Where a spray hose splits in two beside a drone's nozzle stem, this part holds the hose fitting to the stem. The stem is an upright 19.05 mm tube and the fitting a 13 mm cylinder, with parallel axes 28 mm apart; neither may slide or turn when a hose tugs with about 20 N or the motor above shakes them. A dealer should be able to move it with hand tools, it is wetted with crop chemicals, and 1,800 are needed each year.

Two rings and a waist make one flat shape, 7 mm wide, which moulds simply with the parting in mid-width. Only the 3.2 mm screw hole lies across the mould's pull, so it is drilled afterwards. Acetal is springy enough to close again and again, and stands the wet.

A 1.3 mm slit runs down the waist and opens both rings, so one M3 screw across it shuts them together. The bores have 0.2 mm of play. Taking that up uses about 0.6 mm of the slit, so both rings grip before its sides meet.

The ring walls are 1.6 mm. The screw stands midway between the rings, where 8.6 mm of flat waist gives room for its head and nut.

The part in FreeCAD (millimetres):

```python
"""Stem clip."""

import math

import FreeCAD as App
import Part
from FreeCAD import Vector

Y = Vector(0, 1, 0)
STEM_D = 19.05
CLIP_W = 7
CLIP_WALL = 1.6
CLIP_PLAY = 0.2
CLIP_SLIT = 1.3
CLIP_EAR_T = 2
STEM_CLIP_REACH = 28
BRANCH_D = 13

CLIP_FACE_Y = CLIP_SLIT / 2 + CLIP_EAR_T
STEM_CLIP_SCREW_X = (STEM_CLIP_REACH + STEM_D / 2 - BRANCH_D / 2) / 2


def joined_rounds(r, eye_r, distance, half_width):
    """Two rounds joined by a straight neck, as a solid CLIP_W thick."""
    z = -CLIP_W / 2
    x0 = math.sqrt(r**2 - half_width**2)
    x1 = distance - math.sqrt(eye_r**2 - half_width**2)
    a = Vector(x0, half_width, z)
    b = Vector(x0, -half_width, z)
    c = Vector(x1, -half_width, z)
    d = Vector(x1, half_width, z)
    wire = Part.Wire([
        Part.Arc(a, Vector(-r, 0, z), b).toShape(),
        Part.LineSegment(b, c).toShape(),
        Part.Arc(c, Vector(distance + eye_r, 0, z), d).toShape(),
        Part.LineSegment(d, a).toShape(),
    ])
    return Part.Face(wire).extrude(Vector(0, 0, CLIP_W))


def clip_moulding(d, eye, distance):
    """A band round a tube, with an eye toward +x."""
    bore_r = (d + CLIP_PLAY) / 2
    eye_r = (eye + CLIP_PLAY) / 2
    outside = joined_rounds(bore_r + CLIP_WALL, eye_r + CLIP_WALL, distance, CLIP_FACE_Y)
    inside = joined_rounds(bore_r, eye_r, distance, CLIP_SLIT / 2)
    return outside.cut(inside)


def stem_clip_moulding():
    """One screw across the waist shuts it on both stem and fitting."""
    return clip_moulding(STEM_D, BRANCH_D, STEM_CLIP_REACH)


moulding = stem_clip_moulding()
screw_x = STEM_CLIP_SCREW_X
screw_hole = Part.makeCylinder(3.2 / 2, 2 * CLIP_FACE_Y, Vector(screw_x, -CLIP_FACE_Y, 0), Y)

result = moulding.cut(screw_hole)
Part.show(result)
```
